An arm's upper link is fixed to a joint hub at each end, and the screw heads there would snag ropes. Design one cover for both ends; we need 48 a year.

Datum is the link's flat outer face, on the joint's axis. Six M6 cap heads stand on it, 6 mm high and 10 mm across, on a 30 mm circle. In the middle the link has a 10.5 mm hole. Behind it, 8 mm below the face, the hub offers a blind M10 thread, 10.5 mm deep. The link's ends are round, 94 mm across at the shoulder and 82 mm at the elbow, and the cover shouldn't overhang either.

It works in sea water, gets knocked against steelwork, and comes off for service with one tool.

A single M10 button-head screw through the middle reaches the hub's own thread, so the cover needs no further holes in the link. With a 30 mm screw, 14 mm of cap and 8 mm of link leave 8 mm of thread engaged, short of the blind end. The screw also presses the link onto the hub. Its head stands on the crown: domed and 5.5 mm high, it lets a rope slide over, where a cap head would stand 10 mm proud and snag it again.

Underneath, a recess 42 mm across and 7 mm deep clears the six heads by 1 mm all round and above. Over it lies a 7 mm floor, so knocks land on solid metal.

The rim is 80 mm across, just inside the smaller link end, so one part fits both joints. It is 6 mm high and steps up to a 63 mm crown, with 2 mm chamfers at both outer edges so that a rope slides off. All of it is round, so it is turned from aluminium in two chuckings.

The part in build123d (millimetres):

```python
"""Hub cap."""

from build123d import *

HUB_CAP = (80, 6, 63, 14)  # rim and crown: diameter and height


def turned(*corners, mode=Mode.ADD):
    """Revolves a half section about Z. A corner is (diameter, z), or (diameter, z, chamfer)."""
    points, outline = [Vector(c[0] / 2, c[1]) for c in corners], []
    for k, (corner, point) in enumerate(zip(corners, points)):
        neighbours = (points[k - 1], points[(k + 1) % len(points)])
        outline += [point + (n - point).normalized() * corner[2] for n in neighbours] if len(corner) > 2 else [point]
    with BuildSketch(Plane.XZ) as section:
        Polygon(*outline, align=None)
    revolve(section.sketch, Axis.Z, mode=mode)


rim, low, crown, high = HUB_CAP
with BuildPart() as part:
    turned((42, 0, 0.5), (rim, 0), (rim, low, 2), (crown, low), (crown, high, 2), (10.5, high), (10.5, 7), (42, 7))

result = part.part
```
